A lever-operated screw clamps the platter of a rotary table many times a day, without tools. It presses on a steel block, which holds the platter down.

Heights are from the pad on the housing, distances from the screw's axis.
- Housing: an M8 thread in iron, 16 mm deep from the pad.
- Block: 13 mm high, with an 8.4 mm hole. On it lies a shim ring, 8 by 11 mm, normally 1 mm thick. Shims from 0.4 to 1.6 mm set the angle at which the lever bites.
- Platter: its rim is 7 mm away and rises past the screw's head.
- Lever: a 7.3 mm round bar with an M5 stud 8 mm long, square to the screw. The hand pushes with 150 N, 41 mm out.
- Resulting clamp force: about 5.5 kN when well oiled.
- Chips, cutting fluid, little oil.
- Each table has two, so 2,000 a year.

The clamp force comes from 150 N x 41 mm = 6.2 N m on an M8 thread, repeated daily. The weakest place is the 6.1 mm relief under the head, where 5.5 kN gives 5,500 / 29 = 190 MPa, with twisting on top. I choose 42CrMo4 for that, turned from bar and satin chromed.

The shank is 27 mm long. Block and shim take 14 mm, which leaves 13 mm of thread in the iron, 1.6 times the diameter. Even with the thinnest shim the tip stays more than 2 mm off the end of the thread.

The head is 11 mm across, the same as the shim, and clears the platter's rim by 1.5 mm.

The lever screws into an M5 hole across the head. On a round head its shoulder would touch only along a line. A 7.5 mm counterbore, 1.5 mm deep, is just deep enough to give it a full flat seat.

The model, in build123d:

```python
"""Clamp screw. z = 0 is the underside of its head, 14 mm above the pad with the normal shim."""

from math import radians, tan
from build123d import *

CLAMP_HEAD_D, CLAMP_HEAD_H, LEVER_Z, LEVER_SEAT = 11, 11, 6, 4
CLAMP_SCREW_D = 8
CLAMP_SCREW_L = 27
LEVER_D = 7.5
EDGE = 0.8


def radial(radius, angle, z):
    """A place on a round face, its z axis pointing outward."""
    return Rot(0, 0, angle) * Pos(radius, 0, z) * Rot(0, 90, 0)


def turned(points, mode=Mode.ADD):
    """Revolves an outline of (radius, z) about Z."""
    with BuildSketch(Plane.XZ) as section:
        Polygon(*points, align=None)
    return revolve(section.sketch, Axis.Z, mode=mode)


def drilled(places, d, depth, point=True):
    """Blind holes down the z axis of each place."""
    tip = [(0, -depth - d / 2 / tan(radians(59)) * point)]
    with BuildPart(mode=Mode.PRIVATE) as drill:
        with BuildSketch(Plane.XZ):
            Polygon((0, 1), *tip, (d / 2, -depth), (d / 2, 1), align=None)
        revolve(axis=Axis.Z)
    add([place * drill.part for place in places], mode=Mode.SUBTRACT)


def stud(d, length, relief):
    """Outline of a threaded end below z = 0, with its relief."""
    return [(0, -length), (d / 2 - d / 8, -length), (d / 2, d / 8 - length), (d / 2, -relief), (0.38 * d, -relief), (0.38 * d, 0)]


def headed_screw(d, head_d, head_h, length):
    turned([*stud(d, length, 2), (head_d / 2, 0), (head_d / 2, head_h - EDGE), (head_d / 2 - EDGE, head_h), (0, head_h)])


with BuildPart() as screw:
    headed_screw(CLAMP_SCREW_D, CLAMP_HEAD_D, CLAMP_HEAD_H, CLAMP_SCREW_L)
    drilled([radial(CLAMP_HEAD_D / 2, 0, LEVER_Z)], LEVER_D, CLAMP_HEAD_D / 2 - LEVER_SEAT, point=False)
    drilled([radial(CLAMP_HEAD_D / 2, 0, LEVER_Z)], 5, CLAMP_HEAD_D, point=False)

result = screw.part
```
